A 10 W carport spotlight has four LEDs on a flat board, at ±17 mm across and ±21 mm along from the lamp's axis. Your part gathers their light forward and hides them from drivers who look from the side.

The lamp's housing is a cup. Its rim has a recess of 83 × 91 mm with 4 mm corner radii, 4.5 mm deep, which also takes a 3 mm clear lens on top of your part. Below the recess the cup is 78 × 86 mm inside and narrows slightly. The board's face lies 71.4 mm below the lens's underside, and nothing may touch it.

The lamp is sealed, warms up in use and hangs outdoors. We need 900 a year.

Each LED gets its own funnel, and one moulding holds all four, so they can't be fitted out of line. Folding and gluing 3600 small funnels a year would cost more labour than a mould.

A rim plate of 82.4 × 90.4 × 1.5 mm drops into the recess with 0.6 mm of play and is held under the lens. The funnels run 70.4 mm down from it and end 1 mm above the board. They narrow from mouths of 34 × 38 mm to throats of 6 × 6 mm over the LEDs. From straight ahead to the side, an LED is in direct view only to about 15° off its axis; beyond that the wall hides it.

The walls are about 1.5 mm throughout and slope by 9° or more, so the part leaves the core easily. A 0.75 mm radius eases the roots under the rim. I choose white polycarbonate, which stands the lamp's warmth, and a polished core that gives the funnels their surface.

CAD program (CadQuery, mm):

```python
"""Light reflector. One white funnel for each LED; z = 0 lies under the lens."""

import cadquery as cq

HEAD_W = 88
HEAD_H = 96
HEAD_BACK = 15
HEAD_FRONT = 67
HEAD_FLOOR = 6
LENS_T, LENS_RIM, LENS_PLAY = 3, 2.5, 0.6
LENS_SEAT = (HEAD_W - 2 * LENS_RIM, HEAD_H - 2 * LENS_RIM, 4)
BOARD_T = 1.6
LED_X, LED_Y, LED_GAP = 17, 21, 1  # the four LEDs, and the reflector's height over their board
REFLECTOR_T, REFLECTOR_WEB, REFLECTOR_MOUTH, REFLECTOR_THROAT = 1.5, 5, (34, 38, 2), (6, 6, 2)


def oblong(width, height, radius, at):
    return cq.Sketch().rect(width, height).vertices().fillet(radius).moved(cq.Location(at))


def lens_plate(thickness):
    width, height, radius = LENS_SEAT
    return (
        cq.Workplane("XY")
        .rect(width - LENS_PLAY, height - LENS_PLAY)
        .extrude(-thickness)
        .edges("|Z")
        .fillet(radius)
    )


REFLECTOR_D = HEAD_FRONT - LENS_T - (HEAD_FLOOR - HEAD_BACK + BOARD_T + LED_GAP)


def funnel(i, j, wall=0):
    """The reflector's cell in that quarter, from mouth to throat, or what lies so far round it."""
    width, height, _ = REFLECTOR_MOUTH
    ends = [
        (REFLECTOR_MOUTH, (i * (width + REFLECTOR_WEB) / 2, j * (height + REFLECTOR_WEB) / 2, 0)),
        (REFLECTOR_THROAT, (i * LED_X, j * LED_Y, -REFLECTOR_D)),
    ]
    sections = [oblong(w + 2 * wall, h + 2 * wall, r + wall, cq.Vector(*at)) for (w, h, r), at in ends]
    return cq.Workplane("XY").placeSketch(*sections).loft(ruled=True)


QUARTERS = [(i, j) for j in (-1, 1) for i in (-1, 1)]

reflector = lens_plate(REFLECTOR_T)
for quarter in QUARTERS:
    reflector = reflector.union(funnel(*quarter, REFLECTOR_T))

# the roots of the funnels on the plate's underside, without the plate's own outline
roots = cq.selectors.BoxSelector(
    (-HEAD_W / 2 + 4, -HEAD_H / 2 + 4, -REFLECTOR_T - 0.5),
    (HEAD_W / 2 - 4, HEAD_H / 2 - 4, -REFLECTOR_T + 0.5),
    boundingbox=True,
)
reflector = reflector.edges(roots).fillet(REFLECTOR_T / 2)

for quarter in QUARTERS:
    reflector = reflector.cut(funnel(*quarter))

result = reflector
```
